- Sits in the middle of a servo's reduction, turning at up to 790 rpm with 0.14 N m at stall.
- Datum: the top of the fixed boss it runs on; heights in mm.
- Pin: 1.99 diameter, fixed, on the pinion's axis.
- Wheel that it carries and is driven by: bore 4.2 through a 2.0 web, at 0.3 to 2.3.
- Wheel that it drives: 35 teeth, module 0.4, 20°, shift −0.4, axis 9.0 away, at 2.75 to 4.75.
- Above: a bush flange at 5.15. End float 0.15.
- Grease, reversing load, vibration.
- One per servo, 20,000 servos a year.

At 9.0 mm centres the mate leaves room for 10 teeth. They are shifted outward by 0.4 to keep their roots thick. The root circle is then 3.3 mm, with 0.66 mm of steel round the 2 mm bore.

The load is 0.14 N m / 2 mm = 70 N on a 2 mm face, near 290 MPa in bending with a form factor of about 0.3. Case-hardened steel carries that and resists wear.

The teeth are hobbed along the full 5 mm. The lower 2.3 mm is then ground to a 4.225 mm stub, whose remaining lands hold the carried wheel by 0.025 mm of interference. No key or separate knurl is needed. But the press closes the 2 mm bore by about 0.01 mm, which is all its play on the 1.99 mm pin, and the gear would bind. So the bore is honed back to 2.00 mm after the wheel is pressed on. The stub reaches 0.3 mm below the wheel's web, so it alone runs on the boss.

The working teeth are 2.7 mm long and overlap the driven wheel on both sides, so end float never narrows the contact.

The model, in FreeCAD:

```python
"""Second pinion."""

import math
import FreeCAD as App
import Part
from FreeCAD import Vector

SHIFT, BACKLASH, PRESSURE_ANGLE, ROOT_ROUND = 0.4, 0.01, 20, 0.5
SECOND_PINION = (0.4, 10, SHIFT, BACKLASH)  # module, teeth, shift, backlash


def tip_d(gear):
    module, teeth, shift, _ = gear
    return module * (teeth + 2 + 2 * shift)


PIN_BORE = 2  # honed to this size after the wheel is pressed on
METAL_PRESS = 0.025
BREAK = 0.1
FACE_GAP = 0.45  # between gears that overlap without meshing: three times their end float
SECOND_SEAT_D = 4.2
SECOND_STUB_L = 2.3
THIRD_STUB_L = 2.25
SECOND_PINION_B = FACE_GAP + THIRD_STUB_L


def polar(radius, angle):
    return Vector(radius * math.cos(angle), radius * math.sin(angle), 0)


def round_edges(shape, d):
    return [e for e in shape.Edges if isinstance(e.Curve, Part.Circle) and e.isClosed() and math.isclose(e.Curve.Radius, d / 2)]


def teeth_outline(gear):
    """Spur teeth with round roots, one of them on +x."""
    # each involute flank is drawn as one arc through three of its points
    m, z, shift, backlash = gear
    pressure = math.radians(PRESSURE_ANGLE)
    pitch_r, tip_r = m * z / 2, tip_d(gear) / 2
    base_r, root_r = pitch_r * math.cos(pressure), tip_r - 2.25 * m
    flank_r = max(base_r, root_r + ROOT_ROUND * m)
    thickness = m * (math.pi / 2 + 2 * shift * math.tan(pressure)) - backlash

    def half(r):
        roll = math.acos(base_r / r)
        return thickness / (2 * pitch_r) + math.tan(pressure) - pressure - math.tan(roll) + roll

    edges, step = [], 2 * math.pi / z
    for middle in (k * step for k in range(z)):
        for side in (-1, 1):
            edges.append(Part.Arc(*(polar(r, middle + side * half(r)) for r in (flank_r, 0.6 * flank_r + 0.4 * tip_r, tip_r))).toShape())
        edges.append(Part.Arc(*(polar(tip_r, middle + k * half(tip_r)) for k in (-1, 0, 1))).toShape())
        edges.append(Part.Arc(polar(flank_r, middle + half(flank_r)), polar(root_r, middle + step / 2), polar(flank_r, middle + step - half(flank_r))).toShape())
    return Part.Face(Part.Wire(Part.sortEdges(edges)[0]))


gear = SECOND_PINION
stub_d = SECOND_SEAT_D + METAL_PRESS
stub_l = SECOND_STUB_L
width = SECOND_PINION_B
bore = PIN_BORE

stub_r = stub_d / 2
pinion = teeth_outline(gear).extrude(Vector(0, 0, stub_l + width))
profile = Part.makePolygon([
    Vector(stub_r - BREAK, 0, 0),
    Vector(tip_d(gear), 0, 0),
    Vector(tip_d(gear), 0, stub_l),
    Vector(stub_r, 0, stub_l),
    Vector(stub_r, 0, BREAK),
    Vector(stub_r - BREAK, 0, 0),
])
pinion = pinion.cut(Part.Face(profile).revolve(Vector(0, 0, 0), Vector(0, 0, 1), 360))
pinion = pinion.cut(Part.makeCylinder(bore / 2, stub_l + width + 2, Vector(0, 0, -1)))
pinion = pinion.makeChamfer(BREAK, round_edges(pinion, bore))

result = pinion
Part.show(result)
```
